Please design the pivot housing for a folding support leg on a demolition machine. It sits in a welded cross beam made of two upright plates, each 8 mm thick, 62 mm apart inside and 78 mm over their outsides. The plates can be cut to suit your part, which has to pass its load into both.

The leg's fork straddles the beam with 80 mm between its sides, and swings 110 degrees on a 25 mm pin. The pin runs in two bronze bushes, 30 mm outside and 25 mm long, one pressed in from each end. Grease is fed through the pin and needs a space between the bushes. The pin's load across its axis reaches 41 kN. Rubble and rain get everywhere. We need 400 a year.

The housing has to hold two bushes in line and pass 41 kN into two plates. A plain sleeve does this, turned from thick S355 tube, which welds readily to the beam.

It is 78 mm long, flush with the beam's outsides, so the leg's fork clears it by 1 mm a side. A fillet weld on the outsides would foul the fork, so the sleeve is welded all round on the plates' inner faces. A 5 mm fillet has a throat of 3.5 mm, and carries a mean of 20,500 / (π × 45 × 3.5) = 41 MPa. The 30 mm bore runs straight through and can be reamed in one pass after welding. With a 25 mm bush at each end, 28 mm is left in the middle for grease.

The outside is 45 mm, a wall of 7.5 mm. Each bush's centre lies only 8.5 mm inward of its plate's centre, so bending is small: 20.5 kN × 8.5 mm / 7,180 mm³ = 24 MPa. Bush pressure is 41,000 / (2 × 25 × 25) = 33 MPa. Edges are broken by 0.5 mm so that the bushes start easily.

The model, in build123d:

```python
"""Beam boss."""

from math import acos, sin, tan
from build123d import *

PIN, MAIN_PIN = 25, 30
BUSH = {PIN: (30, 25), MAIN_PIN: (36, 30)}  # outside, length
BOSS = {PIN: 45, MAIN_PIN: 50}
BEAM_OUT = 78


def rounded(before, corner, after, radius):
    """Start, middle and end of the arc that rounds a corner."""
    a, b = (before - corner).normalized(), (after - corner).normalized()
    half = acos(a.dot(b)) / 2
    return corner + a * radius / tan(half), corner + (a + b).normalized() * radius * (1 / sin(half) - 1), corner + b * radius / tan(half)


def path(corners, closed=False):
    points = [Vector(*c[:2]) for c in corners]
    runs = [rounded(points[k - 1], p, points[(k + 1) % len(points)], c[2]) if len(c) > 2 else (p,) for k, (p, c) in enumerate(zip(points, corners))]
    with BuildLine() as line:
        for k, run in enumerate(runs):
            if k or closed:
                Line(runs[k - 1][-1], run[0])
            if len(run) > 1:
                ThreePointArc(*run)
    return line.wire()


def outline(corners):
    with BuildSketch() as sketch:
        make_face(path(corners, closed=True).edges())
    return sketch.sketch


def spin(section, mode=Mode.ADD):
    """Revolves a half section of (radius, z) corners."""
    revolve(Plane.XZ * outline(section), Axis.Z, mode=mode)


def sleeve(outside, inside, length, edge=0.5, start=0):
    a, b, end = outside / 2, inside / 2, start + length
    skin = [(a - edge, start), (a, start + edge), (a, end - edge), (a - edge, end)]
    return skin + ([(b + edge, end), (b, end - edge), (b, start + edge), (b + edge, start)] if inside else [(0, end), (0, start)])


def boss_section(d, length):
    return sleeve(BOSS[d], BUSH[d][0], length, start=-length / 2)


section = boss_section(PIN, BEAM_OUT)

with BuildPart() as part:
    spin(section)

result = part.part
```
